- Main lengthwise member on one side of a tracked vehicle; it carries that side's running gear.
- Datum: Y along from the vehicle's middle, Z from the ground, X from the centre line. Outer face at X 170.
- Two wheel axles, 18 mm round, cross it at Y −50 and 70, Z 83.7. Each may take 1,150 N upward at X 210.
- An idler liner, 50.5 x 26.5 mm with round ends, crosses it at Y 211.5, Z 104. The belt pulls it with 1,250 N along Y at X 210.
- Motor plate on the outer face, set by 6 mm pins at Y −136 and −96, Z 95. The gearbox reaches Y −152.
- Tray floor at Z 65; rail legs stand at Z 125, at Y −76 and 172.
- A closing plate lies at Y 243.
- Cable clip screw, 4 mm pilot: Y −38, Z 105.
- A battery strap reaches X 137.
- Outdoors. 600 a year.

Cantilevered axles load this beam, so it needs two walls some way apart to hold each one. A 60 x 30 x 2 mm S235 tube fills the height between tray and legs and leaves 3 mm to the battery strap. It is stock, sawn to 391 mm and milled.

The belt's pull acts 55 mm from the tube's middle: 1,250 N x 55 mm = 69 N m, bending it sideways. The weakest place is the liner's opening, where 26.8 mm of both side walls is gone. There the bending gives about 32 MPa and the direct pull 5 MPa, even without help from the welded liner.

All openings pass through both walls, so one set-up makes them and the same beam serves left and right. Axle holes are 18.2 mm and the liner's opening has 0.3 mm of play for welding. The tube starts at Y −148, 4 mm clear of the gearbox.

The part in FreeCAD (millimetres):

```python
"""Side beam. Y is the vehicle's; X and Z start at the tube's middle, 155 from the centre line and 95 above the ground."""

import FreeCAD as App
import Part
from FreeCAD import Vector
from math import pi

PITCH = 58
LINKS = 24
BAND_IN = 10
CLEAT_H = 19
TEETH = 10
IDLER_D = 150
WHEEL_D = 110
WHEEL_YS = (-50, 70)
SPROCKET_R = TEETH * PITCH / (2 * pi)
IDLER_R = IDLER_D / 2 + BAND_IN
WHEELBASE = (LINKS * PITCH - pi * (SPROCKET_R + IDLER_R)) / 2
DRIVE_Y = -205
IDLER_Y, IDLER_Z = DRIVE_Y + WHEELBASE, IDLER_R + CLEAT_H
SINK = 0.3  # of the loaded tyres into the running band
WHEEL_Z = CLEAT_H + BAND_IN + WHEEL_D / 2 - SINK
BEAM_W, BEAM_H, TUBE_WALL, TUBE_R = 30, 60, 2, 3
BEAM_FRONT, BEAM_REAR, FLOOR_Z = -148, 243, 65
BEAM_Z = FLOOR_Z + BEAM_H / 2
PIN_D = 6
PIN_YS = (-136, -96)
CLIP_Y = -38
CLIP_Z = 105
CLIP_PILOT = 4
WELD_PLAY = 0.3
AXLE_HOLE = 18.2
TRAVEL = (-13, 7)
RESERVE = 4
SLOT_Y, SLOT_L = IDLER_Y + (sum(TRAVEL) + RESERVE) / 2, TRAVEL[1] - TRAVEL[0] + RESERVE
LINER_H = 26.5


def rounded_bar(width, height, radius):
    bar = Part.makeBox(width, BEAM_REAR - BEAM_FRONT, height, Vector(-width / 2, BEAM_FRONT, -height / 2))
    return bar.makeFillet(radius, [e for e in bar.Edges if e.BoundBox.YLength > 1])


def slot(y, z, length, height):
    r = height / 2
    x, y1, y2 = -BEAM_W, y - length / 2, y + length / 2
    outline = Part.Wire([
        Part.LineSegment(Vector(x, y1, z - r), Vector(x, y2, z - r)).toShape(),
        Part.Arc(Vector(x, y2, z - r), Vector(x, y2 + r, z), Vector(x, y2, z + r)).toShape(),
        Part.LineSegment(Vector(x, y2, z + r), Vector(x, y1, z + r)).toShape(),
        Part.Arc(Vector(x, y1, z + r), Vector(x, y1 - r, z), Vector(x, y1, z - r)).toShape(),
    ])
    return Part.Face(outline).extrude(Vector(2 * BEAM_W, 0, 0))


BEAM_HOLES = (([(y, 0) for y in PIN_YS], PIN_D), ([(CLIP_Y, CLIP_Z - BEAM_Z)], CLIP_PILOT))

beam = rounded_bar(BEAM_W, BEAM_H, TUBE_R)
beam = beam.cut(rounded_bar(BEAM_W - 2 * TUBE_WALL, BEAM_H - 2 * TUBE_WALL, TUBE_R - TUBE_WALL))
for holes, d in (([(y, WHEEL_Z - BEAM_Z) for y in WHEEL_YS], AXLE_HOLE), *BEAM_HOLES):
    for y, z in holes:
        beam = beam.cut(Part.makeCylinder(d / 2, 2 * BEAM_W, Vector(-BEAM_W, y, z), Vector(1, 0, 0)))
beam = beam.cut(slot(SLOT_Y, IDLER_Z - BEAM_Z, SLOT_L, LINER_H + WELD_PLAY))

result = beam
Part.show(result)
```
